The white front of a robot's head runs from a dark face rim back to a seam. Datum: the screen's centre on the glass, +z outwards, +y up.

At z = -3.6 it meets the rim, an oval reaching ±108, +79 and -74. At z = -48 it meets the rear shell: ±119, +105 and -88. The rear shell's 2.9 mm screws come at (±93, 38) and (±93, -34), with the joint at z = -29.

A carrier clamps the shell against the rim from z = -6. Through the shell pass six studs, 6.05 mm across at the rim and 5.8 mm at the tip, at (±50, 60), (±50, -59) and (±92, 0), the display's seat of 168.6 × 103.7 centred at y = -1, a camera and microphone at x = 0 and -15, y = 53.5, and the touch glass's ribbon, whose slot in the rim is 20 × 3, at (-24, -62). At the seam the neck needs 57.4 mm of width below.

Hands pull with up to 50 N. We build 30,000 a year, and the outside is on show.

A glossy, visible skin in this number calls for moulded ABS. The head widens steadily towards the seam, so the core pulls straight out of the back and no slide marks the outside. The wall is 2.4 mm throughout.

The front is a flange of that same thickness, clamped between rim and carrier. It needs no screws of its own, and the hand's pull spreads round six clamping points. Its cut-outs follow what passes through: 169.4 × 104.5 mm for the display's seat, one shared window for camera and microphone, and 6.4 mm holes with about 0.2 mm round each stud.

At the seam a lip 1.1 mm thick and 2.8 mm long slips 2.5 mm into the rear shell and keeps both skins level. It is cut away where the neck passes. Four bosses stand 23 mm tall to meet the rear screws. That is slender for 5.8 mm, so each has a 1 mm gusset to the side wall.

CAD program (FreeCAD, mm):

```python
"""Head front shell."""

from math import cos, hypot, pi, radians, sin, tan
import FreeCAD as App
import Part
from FreeCAD import Vector

WALL = 2.4
DRAFT = 1.0
BIG_PILOT = 2.3
BIG_BOSS = 5.8
LIP, LIP_HEIGHT = 1.1, 2.5
RIM_OVAL = (108, 79, -74, 2.75, 2.85)
RIM_BACK, SEAM, SEAM_GAP = -3.6, -48, 0.3
HEAD_OVAL = (119, 105, -88, 2.65, 2.85)
HEAD_ROWS = [(RIM_BACK, RIM_OVAL), (-18, (114, 93.5, -82, 2.7, 2.85)), (-33, (117.5, 102, -86.5, 2.65, 2.85)), (SEAM + SEAM_GAP, HEAD_OVAL)]
DISPLAY, DISPLAY_Y = (164.9, 100, 3.5), -1  # the display's width, height and thickness, and the y of its centre
TAIL_AT, TAIL_SLOT = (-24, -62), (20, 3)  # the way of the touch glass's ribbon, behind its black border
CAMERA_AT = (0, 53.5)
MIC_AT = (-15, CAMERA_AT[1])
FACE_SCREWS = [(-50, 60), (50, 60), (-50, -59), (50, -59), (-92, 0), (92, 0)]
HEAD_SCREWS, HEAD_JOINT = [(x, y) for x in (-93, 93) for y in (-34, 38)], -29
NOTCH_BACK = -111  # back edge of the opening under the head
NECK_HALF = 28


def oval_points(oval, inset=0, count=40):
    """Points round an oval, from its bottom."""
    half, top, bottom, above, below = oval
    points = []
    for k in range(count):
        x, y = sin(2 * pi * k / count), -cos(2 * pi * k / count)
        n, high = (above, top) if y > 0 else (below, -bottom)
        r = (abs(x) ** n + abs(y) ** n) ** (-1 / n)
        points.append(((half - inset) * r * x, (high - inset) * r * y))
    return points


def oval_wire(oval, z, inset=0):
    points = [Vector(x, y, z) for x, y in oval_points(oval, inset)]
    curve = Part.BSplineCurve()
    curve.interpolate(Points=points, PeriodicFlag=True, Parameters=[float(k) for k in range(len(points) + 1)])
    return Part.Wire([curve.toShape()])


def oval_prism(oval, z0, z1, inset=0):
    return Part.Face(oval_wire(oval, z0, inset)).extrude(Vector(0, 0, z1 - z0))


def turned(profile, at=(0, 0)):
    """A profile of (radius, z), turned about an upright axis."""
    points = [Vector(r, 0, z) for r, z in profile]
    face = Part.Face(Part.makePolygon(points + points[:1]))
    return face.revolve(Vector(0, 0, 0), Vector(0, 0, 1), 360).translated(Vector(at[0], at[1], 0))


def bosses(places, d, tip, root, draft=DRAFT):
    """Drafted studs, d across at the tip."""
    return [turned([(0, tip), (d / 2, tip), (d / 2 + abs(root - tip) * tan(radians(draft)), root), (0, root)], at) for at in places]


def pilots(places, d, mouth, floor):
    """Drafted pilot holes for thread-forming screws, with a lead-in."""
    way, end = (1 if floor > mouth else -1), d / 2 - abs(floor - mouth) * tan(radians(0.6))
    return [turned([(0, mouth), (d / 2 + 0.3, mouth), (d / 2, mouth + 0.4 * way), (end, floor), (0, floor)], at) for at in places]


def block(x, y, tip, root, draft=DRAFT):
    """A drafted rib or lug that spans x and y at its tip."""
    grow = abs(root - tip) * tan(radians(draft))
    (x0, x1), (y0, y1) = sorted(x), sorted(y)
    ends = []
    for g, z in ((0, tip), (grow, root)):
        points = [Vector(x0 - g, y0 - g, z), Vector(x1 + g, y0 - g, z), Vector(x1 + g, y1 + g, z), Vector(x0 - g, y1 + g, z)]
        ends.append(Part.makePolygon(points + points[:1]))
    return Part.makeLoft(ends, True, True)


def about(middle, width):
    return middle - width / 2, middle + width / 2


def rounded_box(at, width, height, radius, z0, z1):
    """An upright box centred on a place, with rounded corners."""
    box = Part.makeBox(width, height, z1 - z0, Vector(at[0] - width / 2, at[1] - height / 2, z0))
    upright = [e for e in box.Edges if e.BoundBox.XLength < 0.01 and e.BoundBox.YLength < 0.01]
    return box.makeFillet(radius, upright)


def slot(at, width, height, z0, z1):
    """An upright slot with round ends, centred on a place."""
    x, y = at
    r, h = height / 2, (width - height) / 2
    sides = [
        Part.LineSegment(Vector(x - h, y - r, z0), Vector(x + h, y - r, z0)),
        Part.Arc(Vector(x + h, y - r, z0), Vector(x + h + r, y, z0), Vector(x + h, y + r, z0)),
        Part.LineSegment(Vector(x + h, y + r, z0), Vector(x - h, y + r, z0)),
        Part.Arc(Vector(x - h, y + r, z0), Vector(x - h - r, y, z0), Vector(x - h, y - r, z0)),
    ]
    return Part.Face(Part.Wire([s.toShape() for s in sides])).extrude(Vector(0, 0, z1 - z0))


def head_front(inset=0):
    """The head from the rim to the seam, or the room so far inside it."""
    wires = []
    for k, (z, oval) in enumerate(HEAD_ROWS):
        (za, a), (zb, b) = HEAD_ROWS[max(k - 1, 0)], HEAD_ROWS[min(k + 1, len(HEAD_ROWS) - 1)]
        less = [inset * (hypot(1, (b[i] - a[i]) / (zb - za)) if oval != HEAD_OVAL else 1) for i in range(3)]
        wires.append(oval_wire((oval[0] - less[0], oval[1] - less[1], oval[2] + less[2], *oval[3:]), z))
    skin = Part.makeLoft(wires, True, False, False, 8)
    if inset:
        skin = skin.cut(Part.makeBox(300, 300, inset + 10, Vector(-150, -150, RIM_BACK - inset)))
    return skin


def neck_notch():
    return block(about(0, 2 * NECK_HALF + 1.4), (-140, -45), NOTCH_BACK, SEAM + SEAM_GAP, 0.6)


seam, floor = HEAD_ROWS[-1][0], RIM_BACK - WALL
shell = head_front().fuse(oval_prism(HEAD_OVAL, SEAM - LIP_HEIGHT, seam, WALL - LIP))
shell = shell.cut(head_front(WALL))
shell = shell.cut(oval_prism(HEAD_OVAL, SEAM - 2 * LIP_HEIGHT, seam, WALL))
shell = shell.cut(neck_notch()).removeSplitter()

openings = [
    rounded_box((0, DISPLAY_Y), DISPLAY[0] + 4.5, DISPLAY[1] + 4.5, 3, floor, RIM_BACK),
    rounded_box(((CAMERA_AT[0] + MIC_AT[0]) / 2, CAMERA_AT[1]), 30, 14, 2, floor, RIM_BACK),
    slot(TAIL_AT, TAIL_SLOT[0] + 1, TAIL_SLOT[1] + 1, floor, RIM_BACK),
]
openings += [Part.makeCylinder(BIG_BOSS / 2 + 0.3, WALL, Vector(x, y, floor)) for x, y in FACE_SCREWS]
for opening in openings:
    shell = shell.cut(opening)

shell = shell.fuse(bosses(HEAD_SCREWS, BIG_BOSS, HEAD_JOINT, floor, 0.6)).removeSplitter()
skin = head_front(WALL / 2)
gussets = [block((x, x * 1.3), about(y, 1), HEAD_JOINT + 6, floor, 0.6) for x, y in HEAD_SCREWS]
shell = shell.fuse([gusset.common(skin) for gusset in gussets]).removeSplitter()
shell = shell.cut(pilots(HEAD_SCREWS, BIG_PILOT, HEAD_JOINT, floor))

result = shell.removeSplitter()
Part.show(result)
```
